- Grips a thin spreading blade against its holder on a wall-skimming head.
- Datum: the blade's working edge; distances run back from it.
- Blade: spring steel, 600 mm wide and 0.76 mm thick, ending at 135 mm.
- Holder: 1.52 mm stainless sheet that begins at 100 mm. Holder and blade have seven 5.5 mm holes, 90 mm apart, at 118 mm.
- A putty pipe, 20 mm across, runs along the same side as the bar, with its centre at 148 mm.
- The edge is pressed on the wall, which is on the holder's side, with up to 110 N.
- Blades wear and are changed on site, from the holder's side, with one key.
- Wet putty, washed daily. 150 a year.

Blade changes decide this part: loose nuts behind the holder would end up in the putty. So the bar is its own row of nuts, with seven tapped M5 holes, and the screws come from the holder's side.

Plate of 6.35 mm gives them enough thread. An 8 mm screw passes 2.3 mm of holder and blade and then has 5.7 mm in the bar, about seven turns, without standing out behind.

The load is small. The wall pushes the blade off the holder and onto the bar's front edge, so the bar pries about its rear edge. 110 N at the blade's edge, 135 mm from there, makes 14.9 Nm. Over the 17 mm from the bar's rear edge to the screws that is about 870 N, or 125 N a screw, and between screws the bar stays practically straight. The grip is even over the full 600 mm.

It is 35 mm deep, from the holder's front edge to the blade's end, and clears the pipe by 3 mm. It is 6061 plate, laser-cut, tapped and then anodised 15 µm thick. Left uncoated, it would pit in wet putty against the stainless holder, and its threads would seize or strip at a blade change. Anodising comes after tapping, so that it coats the threads too. The screws go in with medium thread locker, fresh at every blade change, which also keeps the wet out of the threads.

CAD program (CadQuery, mm):

```python
"""Clamp bar."""

import cadquery as cq

SHEET = 1.52
PLATE_6 = 6.35
BLADE_W = 600
BLADE_H = 135
BLADE_T = 0.76
HOLDER_Z = (-293, -100)
HOLDER_T = SHEET
BLADE_SCREWS = [(y, -118) for y in range(-270, 271, 90)]


# anodised 15 µm thick, after tapping
def make_clamp_bar():
    return (
        cq.Workplane("YZ", origin=(HOLDER_T + BLADE_T, 0, 0))
        .center(0, (HOLDER_Z[1] - BLADE_H) / 2)
        .rect(BLADE_W, HOLDER_Z[1] + BLADE_H)
        .extrude(PLATE_6)
        .edges("|X")
        .fillet(2)
        .faces(">X")
        .workplane(origin=(0, 0, 0))
        .pushPoints(BLADE_SCREWS)
        .hole(5)
    )


result = make_clamp_bar()
```
